- Closed top fitting of a fuse tube. It clamps the fuse link's head and takes the pull of a hook stick.
- Datum: the tube's upper end, on its axis; heights are upward.
- Tube: 24.8 mm outside, glued in from below and keyed by a 4 × 20 mm cross pin at −7, 13.5 mm from the axis, on the insulator side.
- Link: button 19 mm across and 2 thick, underside at +8. Its 12 mm sheath must pass down into the tube.
- Cap: M22 × 1.5 spigot, 14.5 long, presses on the button. Its 27 mm collar starts at +24.5.
- Hook stick: prong up to 15 mm, pull up to 250 N, from the side away from the insulator.
- A steel stop, 12 wide, meets the insulator side at +17, 15 mm from the axis, with a 300 N blow.
- Outdoors, gas pressure inside. 3,000 a year.

If the head that holds the link and the socket that holds the tube were separate, the stick could pull on the joint or the link. One brass casting avoids that and stays gas-tight. Investment casting forms the rings in the same piece.

The body is 30 mm across. Below, a seat bored to 25 mm leaves 0.1 mm of glue around the tube. Above, a 16 mm deep well has the M22 thread and ends on a ledge with a 15 mm bore, so the 19 mm button rests on 2 mm all round while the sheath passes. The head stops at +24, half a millimetre under the cap's collar, so the cap tightens on the button first.

Two rings stand 57 mm from the axis on stems 15 × 5 mm. Each has a 26.5 mm bore and 5.5 mm wire. At 250 N the ring sees 0.318 × 250 × 16 / 16.3 = 78 MPa, below the brass's yield of about 120. A boss carries the cross pin, and the stop meets plain round metal.

The part in CadQuery (millimetres):

```python
"""Upper ferrule.

x runs down the tube's axis and starts 4 mm above the tube's upper end, so a height in the brief is 4 - x.
+z points away from the insulator."""

import cadquery as cq

PIN_D = 4
PIN_L = 20
LEAD_IN = 1.5
BLEND = 0.8
BORE_D = 17.5
SEAT_D = 25
CORED_D = SEAT_D - 1
FERRULE_D, FERRULE_L, FERRULE_FLOOR, HEAD_L = 30, 36, 4, 20
RING_D, RING_WIRE, RING_Z, STEM_W, STEM_T = 32, 5.5, 57, 15, 5
RINGS = (20, 33), (-10, -12)  # x of the stem's root and of the ring
PIN_X, PIN_Z, PIN_BOSS, RIB_X, RIB_W = 11, -13.5, 9, -7, 6
CAP_THREAD = 22
WELL_DEPTH, WELL_THREAD, WELL_D, LEDGE_D = 16, 13.5, 20.5, 15


def barrel(d, x0, x1):
    """A round along x."""
    return cq.Workplane("YZ", origin=(x0, 0, 0)).circle(d / 2).extrude(x1 - x0)


FERRULE_PIN = cq.Workplane("XZ", origin=(PIN_X, 0, PIN_Z))  # grazes the tube, and so keys it


def pull_ring(root_x, ring_x):
    """Eye for the hook stick, on a ribbed stem."""
    root, ring = cq.Vector(root_x, 0, 0), cq.Vector(ring_x, 0, RING_Z)
    along = cq.Plane(ring, root - ring, (0, -1, 0))
    length = (ring - root).Length
    panels = (
        cq.Workplane(along)
        .pushPoints([((length + 2) / 2, 0, side * STEM_T / 2) for side in (1, -1)])
        .box(length - RING_D - 6, STEM_W - 5, 2 * 0.6)
        .edges("|Y")
        .fillet(2)
    )
    return (
        cq.Workplane(along)
        .box(length - BORE_D / 2, STEM_W, STEM_T, centered=(False, True, True))
        .cut(cq.Workplane(along).circle(RING_D / 2).extrude(STEM_T, both=True))
        .cut(panels)
        .union(cq.Workplane(obj=cq.Solid.makeTorus(RING_D / 2, RING_WIRE / 2, ring, cq.Vector(0, -1, 0))))
    )


WELL = cq.Workplane(cq.Plane((-HEAD_L, 0, 0), (0, 1, 0), (-1, 0, 0)))


def upper_ferrule_casting():
    """Head and socket are one, so the top is gas-tight and neither ring pulls on the link."""
    groove = cq.Workplane("XY").moveTo(0, FERRULE_D / 2).circle(BLEND).revolve(360, (0, 0, 0), (1, 0, 0))
    ferrule = barrel(FERRULE_D, -HEAD_L, FERRULE_L).faces("<X").edges().chamfer(LEAD_IN).cut(groove)
    for ring in RINGS:
        ferrule = ferrule.union(pull_ring(*ring))

    # the feet of the stems, on the barrel's +z side
    feet = cq.selectors.BoxSelector(
        (-HEAD_L, -STEM_T, FERRULE_D / 2 - 1), (FERRULE_L, STEM_T, FERRULE_D / 2 + 0.5)
    )
    ferrule = ferrule.edges(feet).fillet(BLEND / 2)

    boss = (
        cq.Workplane("XY", origin=(PIN_X, 0, PIN_Z))
        .box(PIN_BOSS, PIN_L, PIN_BOSS)
        .edges("|Y")
        .fillet(2)
    )
    rib = (
        cq.Workplane("XY", origin=(RIB_X, 0, PIN_Z))
        .box(PIN_X + PIN_BOSS / 2 - RIB_X, RIB_W, PIN_BOSS, centered=(False, True, True))
        .edges("|Y")
        .fillet(2)
    )
    return (
        ferrule.union(boss)
        .union(rib)
        .cut(barrel(CORED_D, FERRULE_FLOOR, FERRULE_L))
        .copyWorkplane(WELL)
        .cboreHole(LEDGE_D, WELL_D - 2, WELL_DEPTH - 1)
    )


ferrule = (
    upper_ferrule_casting()
    .cut(barrel(SEAT_D, FERRULE_FLOOR, FERRULE_L))
    .copyWorkplane(WELL)
    .cboreHole(WELL_D, CAP_THREAD, WELL_THREAD, WELL_DEPTH)
    .cut(FERRULE_PIN.circle(PIN_D / 2).extrude(PIN_L, both=True))
)

result = ferrule
```
